- Job: long side member of the welded underframe of a four-wheeled cart, 146 kg loaded, that steers by skidding. Left and right members face each other.
- Datum: x from the member's middle, y inward from its outer face, z from the bed's underside, which rests on it.
- Ends: square frame corners at x = ±408, joined to end members.
- Below: two 5 mm drive plates are welded on at z = -40, flush with y = 0, over x = -250 to -178 and 250 to 322.
- Inside: cross members are welded on at x = -180.5, -53, 214 and 319.5.
- Gussets: at x = -180.5 and 319.5 a 5 mm gusset below z = -40, from y = 5 to 90, is welded to the drive plate and to the cross member above it.
- A cover below needs M4 blind nuts (6 mm holes) at x = -39, 53 and 145, y = 10.
- Load at each drive plate: a wheel bears 360 N, 70 mm outboard of the plate. In each turn its tyre is also pushed sideways with 250 N, 209 mm below the plate's weld, in either direction.
- Width available: 25 mm. Outdoors, coated after welding.
- 1,000 a year.

The wheel's load sets the section: 250 N x 209 mm + 360 N x 70 mm = 77 N m at each drive plate, changing with every turn. About the tube's own middle the levers are 229 and 77.5 mm, which makes 85 N m. A closed tube takes that twist well. In 40 x 20 x 2.5 mm tube, with 2 mm left under its flute, the shear is 85,000 / (2 x 656 x 2) = 32 MPa.

The weak place is the wall beside the plate's weld, which bends locally. That stress falls steeply as the wall gets thicker, so I take 2.5 mm; a test of the welded joint must confirm it. Even this wall can't hold the plate alone: shared equally by the outer and lower walls over the plate's 72 mm, the 77 N m would bend each to 38,500 / (72 x 2.5² / 6) = 510 MPa, and S235 yields at 235. The gusset has to take most of the moment into its cross member, so the joint is tested with its gusset on. S235 welds readily and comes as stock tube.

The tube is sawn with 45 degree mitres, 816 mm over the long side, which closes the frame's corners without caps. The three 6 mm holes go through both the upper and the lower wall. Turned over, the same rail then serves the other side with its holes still in line. A flute 12 mm wide and 0.5 mm deep runs along the outer face and leaves 2 mm of wall.

The model, in build123d:

```python
"""Side rail. The origin is the middle of the tube: the outer face lies at Y = -10 and the top at Z = 20."""

import math
from build123d import *

SHEET = 1.5
RIVET_NUT_HOLE = 6
BED_L = 720
RAIL_W = 20
RAIL_H = 40
SIDE_RAIL_T, SIDE_RAIL_R = 2.5, 3  # the side rails' heavier wall carries the drive brackets in skid turns, together with the gussets
FRAME_REAR = -BED_L / 2
FRAME_FRONT = 456
FRAME_L = FRAME_FRONT - FRAME_REAR
FRAME_X = (FRAME_FRONT + FRAME_REAR) / 2
FLUTE_W, FLUTE_DEEP = 12, 0.5  # cut into the tube, not rolled
CHANNEL_X = (-5, 262)  # rear faces of the two middle cross members, counted like FRAME_REAR and FRAME_FRONT from a point 48 behind the rail's middle
CHANNEL_NUT = 14
RAIL_PITCH = 92


def tan(degrees):
    return math.tan(math.radians(degrees))


RAIL_NUTS = [CHANNEL_X[0] + CHANNEL_NUT + k * RAIL_PITCH for k in range(3)]


def block(x, y, z, mode=Mode.ADD):
    """A box between two values on each axis."""
    with Locations((sum(x) / 2, sum(y) / 2, sum(z) / 2)):
        Box(abs(x[1] - x[0]), abs(y[1] - y[0]), abs(z[1] - z[0]), mode=mode)


def holes(plane, places, d, depth=SHEET):
    """Holes that reach depth to each side of a plane."""
    with Locations(plane):
        with Locations(*places):
            Cylinder(d / 2, 2 * depth, mode=Mode.SUBTRACT)


def tube_section(w, h, wall, radius):
    with BuildSketch(Plane.YZ) as section:
        RectangleRounded(w, h, radius)
        RectangleRounded(w - 2 * wall, h - 2 * wall, radius - wall, mode=Mode.SUBTRACT)
    return section.sketch


def mitred(section, length, start=0, end=0):
    """A length of section along X; each cut leans by its angle toward +X on the +Y side."""
    extrude(section, length / 2 + 60, both=True)
    split(bisect_by=Plane((-length / 2, 0, 0), z_dir=(1, -tan(start), 0)))
    split(bisect_by=Plane((length / 2, 0, 0), z_dir=(-1, tan(end), 0)))


def fluted_tube(length, wall, radius):
    mitred(tube_section(RAIL_W, RAIL_H, wall, radius), length - RAIL_W, 45, -45)
    block((-length, length), (-RAIL_W, FLUTE_DEEP - RAIL_W / 2), (-FLUTE_W / 2, FLUTE_W / 2), Mode.SUBTRACT)


RAIL_HOLES = [x - FRAME_X for x in RAIL_NUTS]

with BuildPart() as rail:
    fluted_tube(FRAME_L, SIDE_RAIL_T, SIDE_RAIL_R)
    holes(Plane.XY, [(x, 0) for x in RAIL_HOLES], RIVET_NUT_HOLE, RAIL_H)  # through both walls: one rail serves both sides

result = rail.part
```
